Door levers must come back level by themselves, and a spring hidden in each handle's rose does it. It lies round a fixed bush 19.6 mm in diameter, in a space 5 mm high. Two lugs, both 4 mm wide, stand in line with the axis, one beyond the other, when the lever is level: a turning one at 14.5 to 18.5 mm from the axis and a fixed one at 19 to 22 mm. The lever turns 35 degrees, clockwise on one face of the door and anticlockwise on the other, and its weight pulls it down with about 40 N mm. The spring should add no more than about 0.25 N m to the hand's work and last 100,000 strokes indoors; 8,000 a year.

Since the lever may turn either way, both legs of a torsion spring straddle both lugs. Whichever leg the turning lug pushes, the fixed lug holds the other, so one spring serves both faces.

It has two coils of 1.4 mm spring wire at a mean diameter of 23 mm, blackened. The stack is 4.4 mm high and fits the 5 mm space. The legs bend out at a 2 mm radius and run to 22 mm, the end of the fixed lug, with 4 mm between them.

The rate is 206,000 x 1.4⁴ / (64 x 23 x 2) = about 270 N mm per radian. To carry the lever at rest, the free legs must stand some 9 degrees closer together than when fitted. At full stroke the torque is then about 0.2 N m and the wire sees about 760 MPa. Winding shrinks the coil by 1.1 mm, which still leaves 0.9 mm over the bush.

The part in FreeCAD (millimetres):

```python
"""Return spring, drawn as fitted on its lugs. It is wound with the legs some 9 degrees closer together than here."""

import math
import FreeCAD as App
import Part
from FreeCAD import Vector

LUG_W, COIL_R, WIRE, LEG_R, LEG_END = 4, 11.5, 1.4, 2, 22  # return spring
LEG_X = (LUG_W + WIRE) / 2
LEG_ANGLE = math.degrees(math.asin((LEG_X - LEG_R) / (COIL_R + LEG_R)))  # where each leg leaves the coil
KNEE = (COIL_R + LEG_R) * math.cos(math.radians(LEG_ANGLE))
COIL_ANGLE, COIL_PITCH = 720 + 2 * LEG_ANGLE, WIRE + 0.1
COIL_RISE = COIL_PITCH * COIL_ANGLE / 360

coil = Part.makeHelix(COIL_PITCH, COIL_RISE, COIL_R)
coil.rotate(Vector(0, 0, 0), Vector(0, 0, 1), 90 - LEG_ANGLE)
coil = coil.Edges[0]

half_bend = math.radians(90 + LEG_ANGLE) / 2
legs = []
for side, z, coil_end in ((1, 0, coil.Vertexes[0].Point), (-1, COIL_RISE, coil.Vertexes[-1].Point)):
    knee = Vector(side * LEG_X, KNEE, z)
    bend_mid = Vector(
        side * (LEG_X - LEG_R + LEG_R * math.cos(half_bend)),
        KNEE - LEG_R * math.sin(half_bend),
        z,
    )
    line = Part.LineSegment(Vector(side * LEG_X, LEG_END, z), knee).toShape()
    bend = Part.Arc(knee, bend_mid, coil_end).toShape()
    legs.append((line, bend))
(line_0, bend_0), (line_1, bend_1) = legs
wire = Part.Wire([line_0, bend_0, coil, bend_1, line_1])

profile = Part.Wire([Part.makeCircle(WIRE / 2, Vector(LEG_X, LEG_END, 0), Vector(0, -1, 0))])
spring = wire.makePipeShell([profile], True, False)

result = spring
Part.show(result)
```
